Shoulders, belt and chest armour of a toy robot all meet at the sides of its trunk. Design one piece for both sides.

- Datum: the shoulder screw's axis, at the plate's outer face.
- Belt screws: 20 mm below the datum, one in line with it and one 10 mm ahead.
- The belt plate's flange lies flat against the inside. It is 19.5 mm wide, centred 5 mm ahead of the datum.
- The armour hangs on a front face 16.5 mm ahead of the datum, by a screw 10 mm below it and 5.5 mm in from the outer face. A collar uses the same line at datum height.
- All screws are M3.5 in 4.3 mm holes at 10 mm pitch.
- Load: 13 N up or down at the belt screws.
- 100,000 a year, handled by children.

A channel gives the armour its front face and stiffens the plate. A second flange stands at the back and the holes repeat, so one piece serves left and right and fits either way up: two columns of three in the web, and three in each flange.

The belt plate checks the width. Its 19.5 mm flange needs flat metal between two inside radii of 0.8 mm and two 0.8 mm walls, 22.7 mm in all. At 23 mm outside, it has 0.15 mm to spare on each side.

The height is 30 mm, which leaves 5 mm beyond the outer rows. The flanges are 10.5 mm deep, 5 mm past their holes. Corners have a 1 mm radius.

The material is 0.8 mm DC01, pierced, notched, flanged and parted in one die. The die leaves sharp edges and burrs that can cut a child's fingers, so the plates are tumbled until no burr is left and the edges are rounded by about 0.1 mm. Then they get 0.01 mm of nickel against rust, on the cut edges too; the belt plate's 0.15 mm to spare has room for it.

CAD program (build123d, mm):

```python
"""Side plate. Three rows of holes: two columns in the web and one in each flange.

The origin is the middle of the web's outer face, 10 mm below the datum and 5 mm ahead of it.
+X points to the back and +Z into the trunk; Y is upright, either way up.
Sheared edges are drawn sharp: tumbling rounds them by about 0.1 mm before the nickel plating.
"""

from build123d import *

PITCH = 10
HOLE = 4.3
SHEET, BEND_R = 0.8, 0.8
FIRST_HOLE = 5.5  # from the outside of a bend
SIDE_W = 23
SIDE_H = 30
SIDE_FLANGE = 10.5
SIDE_CORNER = 1


def bent_section(*corners):
    """The edge view of a bent strip, on the XZ plane, from the corners of its middle line."""
    with BuildSketch() as section:
        with BuildLine():
            FilletPolyline(*corners, radius=BEND_R + SHEET / 2)
        trace(line_width=SHEET)
    return Plane.XZ * section.sketch


def channel_section(width, height):
    x = (width - SHEET) / 2
    return bent_section((-x, height), (-x, SHEET / 2), (x, SHEET / 2), (x, height))


section = channel_section(SIDE_W, 2 * SIDE_FLANGE)
with BuildPart() as plate:
    extrude(section, amount=SIDE_H, both=True)
    with BuildSketch(Plane.YZ):
        RectangleRounded(SIDE_H, 2 * SIDE_FLANGE, SIDE_CORNER)
        with Locations((0, FIRST_HOLE)), GridLocations(PITCH, 0, 3, 1):
            Circle(HOLE / 2, mode=Mode.SUBTRACT)
    extrude(amount=SIDE_W, both=True, mode=Mode.INTERSECT)
    with GridLocations(PITCH, PITCH, 2, 3):
        Hole(HOLE / 2)

result = plate.part
```
